We need the cross plate that stands inside the chassis box above each wheel rocker. Two long webs, 417 mm apart face to face, run past it. The sole below and the top plate above are 275 mm apart, and the top plate goes on last and shuts the box.

Measure from the inner web's face. The rocker's pin lies 290 mm out, and pushes up on the sole through two lugs at 220 to 270 and 310 to 360 mm. The worst push is 166 kN. Your plate has to pass it to both webs. A column's support comes within 25 mm of the pin's centre plane, so stay inside that. The box is dry and painted. Forty a year.

The plate works as a short beam between the two webs. With the pin at 290 of 417 mm, the outer web takes 115 kN and the inner one 51 kN.

I cut it by laser from 20 mm S355, 417 × 275 mm, so that it fills the gap and can be welded to both webs and the sole before the box is shut. Over the pin the moment is 115 kN × 127 mm = 14.6 kN m, which gives 58 MPa in the plate alone. At 20 mm it also stays well inside the 25 mm to the column's support.

A 100 mm hole sits in the middle at half height. It lies mostly on the inner side, where the shear is only 51 kN: over the 175 mm that is left, that is 15 MPa. A flat plate with one hole needs no machining after cutting, but the oxide that the laser leaves on its edges, the hole's too, is ground off before welding and painting.

The part in build123d (millimetres):

```python
"""Diaphragm, drawn lying flat: x runs across the gap from its middle, 208.5 mm from the inner web's face, y runs up from the sole, and z through the plate."""

from build123d import *

CHASSIS_Y = 1220
CHASSIS_Z = 480
CHASSIS_TOP = 800
SOLE_T = 25
PLATE_T = 20
WEB_Z = CHASSIS_Z + SOLE_T
WEB_H = CHASSIS_TOP - PLATE_T - WEB_Z
SKIN_T = 3
BOSS_L = 20
SIDE_WEB_Y = CHASSIS_Y - SKIN_T - BOSS_L
INNER_WEB = 740
ON_EDGE = (Align.CENTER, Align.MIN, Align.MIN)


def holes(d, spots=((0, 0),)):
    with Locations(*spots):
        Hole(d / 2)


length = SIDE_WEB_Y - INNER_WEB - 2 * PLATE_T
ways = (0,)

with BuildPart() as web:
    Box(length, WEB_H, PLATE_T, align=ON_EDGE)
    holes(100, [(x, WEB_H / 2) for x in ways])

result = web.part
```
